The input shaft of a reducer in a robot's wrist is driven by an HTD 5M belt, 9 mm wide, from a 32-tooth pulley, and must turn 32/30 times as fast. The shaft is 14 mm across and ends 13 mm beyond a shoulder, with a key 5 mm wide that stands 2 mm out and an M5 end thread for a washer 3.5 mm thick. The belt's middle runs 6.75 mm from the shoulder, and the driving pulley guides it only on the shoulder's side. A cover closes the space 19 mm from the shoulder. Up to 3 N m at 3,200 rpm passes through this pulley, of which 400 are made yearly.

The speed ratio fixes 30 teeth, 46.6 mm over the tips. There is no length to spare under the cover, so the pulley has no hub: teeth and flange fill the whole 13.5 mm. That is 0.5 mm more than the shaft's seat, so the end washer clamps the pulley to the shoulder. With the washer the stack reaches 17 mm, 2 mm short of the cover.

The single flange, 52.6 mm across and 1.8 mm thick, lies on the outer side, opposite the driving pulley's. Between them the 9 mm belt has about 0.45 mm to each side.

The key is short, with about 6 mm of straight flank. It presses with 3 / 0.007 = 430 N on 6 x 2 mm, or 36 MPa, which 6061-T6 bears easily. The pulley is turned from bar, its grooves are milled, and anodising hardens the teeth.

The model, in CadQuery:

```python
"""J5 pulley. Its flange's outer face lies at z = 17, and the end that meets the shaft's shoulder at z = 30.5."""

import math
import cadquery as cq

KEYS = {14: (5, 2), 19: (6, 2.5), 22: (8, 3), 24: (8, 3)}  # shaft: width of its key, and how far it stands out


def polar(r, angle):
    return r * math.cos(math.radians(angle)), r * math.sin(math.radians(angle))


BELT_PITCH = 5
BELT_LINE = 0.57
GROOVE_DEEP, GROOVE_R, GROOVE_FLARE, GROOVE_TIP_R = 2.16, 1.6, 7, 0.48  # the HTD 5M groove
J5_SEAT = -74
J5_SHOULDER = -91
J5_PULLEY_END = -104.5
J5_TEETH_WIDE = 11.7


def keyway_top(shaft):
    return shaft / 2 + KEYS[shaft][1] + 0.3


def land(r, start, end, first=0, last=0):
    """A cylinder in a profile, with a chamfer at its first or last end: negative on a shaft, positive in a bore."""
    return [*([(r + first, start)] if first else []), (r, start + abs(first)), (r, end - abs(last)), *([(r + last, end)] if last else [])]


def pulley_radius(teeth):
    return teeth * BELT_PITCH / (2 * math.pi) - BELT_LINE


def groove_flank(teeth):
    """One side of a groove on +x: the end of its round floor, and the start, middle and end of the tooth's rounded tip."""
    r = pulley_radius(teeth)
    floor = cq.Vector(r - GROOVE_DEEP + GROOVE_R, 0)
    along, across = cq.Vector(*polar(1, GROOVE_FLARE)), cq.Vector(*polar(1, GROOVE_FLARE + 90))
    beside = floor + across * (GROOVE_R + GROOVE_TIP_R)
    tip = beside + along * (math.sqrt((r - GROOVE_TIP_R) ** 2 - beside.dot(across) ** 2) - beside.dot(along))
    out = tip.normalized()
    ways = (across * -1, (out - across).normalized(), out)
    return [(p.x, p.y) for p in (floor + across * GROOVE_R, *(tip + way * GROOVE_TIP_R for way in ways))]


teeth = 30
shaft = 14
flange = J5_SEAT - J5_SHOULDER
teeth_from = J5_SEAT - J5_PULLEY_END - J5_TEETH_WIDE
end = J5_SEAT - J5_PULLEY_END
r = pulley_radius(teeth)

outside = land(r + 3, flange, teeth_from, -0.3, -0.3) + land(r, teeth_from, end, 0, -0.3)
inside = land(shaft / 2, flange, end, 0.4, 0.4)
wheel = cq.Workplane("XZ").polyline(outside + inside[::-1]).close().revolve(360, (0, 0), (0, 1))

keyway = cq.Workplane("XY", origin=(0, 0, flange)).box(
    keyway_top(shaft), KEYS[shaft][0], end - flange, centered=(False, True, False)
)

flank = groove_flank(teeth)
other = [(x, -y) for x, y in flank]
groove = (
    cq.Workplane("XY", origin=(0, 0, teeth_from))
    .moveTo(*other[0])
    .threePointArc((r - GROOVE_DEEP, 0), flank[0])
    .lineTo(*flank[1])
    .threePointArc(flank[2], flank[3])
    .lineTo(r + 1, 0)
    .lineTo(*other[3])
    .threePointArc(other[2], other[1])
    .close()
    .extrude(end - teeth_from)
)
grooves = cq.Workplane("XY").polarArray(0, 0, 360, teeth).eachpoint(lambda loc: groove.val().moved(loc))

result = wheel.cut(keyway).cut(grooves)
```
